A servo reads its output angle from a potentiometer, and any play between the two shows up as an error in steering. Design the piece that joins them.

Datum: its lower end, on the common axis. From below comes the potentiometer's shaft, 3 mm across, with one flat 0.9 mm from the axis. It ends level with the top of the joint, 3.2 mm up. Round it lies a steel socket in the output gear, 4.8 mm across and 3.2 mm deep, also with one flat, 1.9 mm from the axis and on the same side. Above the socket a 3.5 mm hole continues upward.

The joint turns 90 degrees each way and carries only the potentiometer's friction. It is fitted to the gear first, and the gear is then lowered over the shaft, unseen. It must go together in one position only. Quantity: 30,000 a year.

Steel on one side and a small shaft on the other call for something that gives a little, so this is a moulded acetal sleeve.

Outside it is 4.84 across, 0.04 tighter than the socket, and stays there by its press fit. One flat outside and one inside allow a single angle. They do not stop the sleeve from being pressed in upside down, with the blunt ends of its ribs towards the shaft. So its upper end carries a pip 1 mm high, between the bore's flat and a circle 3.2 mm across, which stands free in the 3.5 mm hole. On a sleeve that is upside down, the pip lands on the round part of the shaft, which begins 0.15 below the joint, and the gear stays about 0.8 too high to be built in.

A bore that was tight all round would push hard on the potentiometer. I leave it 0.06 loose once the sleeve is in the gear. The steel socket squeezes the sleeve, and the bore closes by about the same 0.04 as the outside, so it is moulded at 3.10. Moulded at 3.06, it would keep only 0.02, which the scatter of moulding can use up. Its flat is moulded 0.12 clear of the shaft's. Two small round ribs bridge that gap and press on the shaft's flat with 0.05 of interference, about 0.07 once the sleeve is in the gear, which takes out the play. They reach their full size only in the upper half, above a taper, so the shaft is centred before it meets them. Chamfers of 0.3 ease both entries.

The mould's gate sits on top of the pip, where its mark stands free in the 3.5 mm hole.

The part in CadQuery (millimetres):

```python
"""Coupler."""

import cadquery as cq

LEAD_IN = 0.3
SOCKET_D = 4.8
SOCKET_FLAT = 1.9
COUPLER_L = 3.2
COUPLER_TIGHT, COUPLER_ROOM, GRIP_PITCH, GRIP_R, GRIP_TIGHT = 0.04, 0.06, 1.7, 0.3, 0.05  # two crush ribs grip the potentiometer's flat
PIP_D, PIP_H = 3.2, 1.0  # the pip on the upper end holds the gear up if the coupler is upside down
POT_SHAFT = 3
POT_FLAT = 0.9


def flatted(d, flat, length):
    """A round bar with one flat, so far from its centre on +x."""
    beyond = cq.Workplane("XY").box(d, d, length, centered=(False, True, False)).translate((flat, 0, 0))
    return cq.Workplane("XY").circle(d / 2).extrude(length).cut(beyond)


coupler = (
    flatted(SOCKET_D + COUPLER_TIGHT, SOCKET_FLAT + COUPLER_TIGHT / 2, COUPLER_L)
    .faces(">Z")
    .edges()
    .chamfer(LEAD_IN)
)

# The socket closes the bore by as much as the outside is tight
bore = flatted(POT_SHAFT + COUPLER_ROOM + COUPLER_TIGHT, POT_FLAT + 2 * COUPLER_ROOM, COUPLER_L)
grip = (
    cq.Workplane("XZ")
    .polyline([
        (0, COUPLER_L / 2 - 2 * LEAD_IN),
        (GRIP_R / 3, COUPLER_L / 2 - 2 * LEAD_IN),
        (GRIP_R, COUPLER_L / 2),
        (GRIP_R, COUPLER_L),
        (0, COUPLER_L),
    ])
    .close()
    .revolve(360, (0, 0, 0), (0, 1, 0))
)
for way in (-1, 1):
    bore = bore.cut(grip.translate((POT_FLAT - GRIP_TIGHT + GRIP_R, way * GRIP_PITCH / 2, 0)))

bore_mouth = cq.selectors.BoxSelector(
    (-POT_SHAFT / 2 - LEAD_IN, -POT_SHAFT / 2 - LEAD_IN, -0.1),
    (POT_FLAT + 2 * LEAD_IN, POT_SHAFT / 2 + LEAD_IN, 0.1),
    boundingbox=True,
)
coupler = coupler.cut(bore).edges(bore_mouth).chamfer(LEAD_IN)

pip = (
    cq.Workplane("XY")
    .circle(PIP_D / 2)
    .extrude(PIP_H)
    .intersect(
        cq.Workplane("XY")
        .box(PIP_D, PIP_D, PIP_H, centered=(False, True, False))
        .translate((POT_FLAT + 2 * COUPLER_ROOM, 0, 0))
    )
    .translate((0, 0, COUPLER_L))
)

result = coupler.union(pip)
```
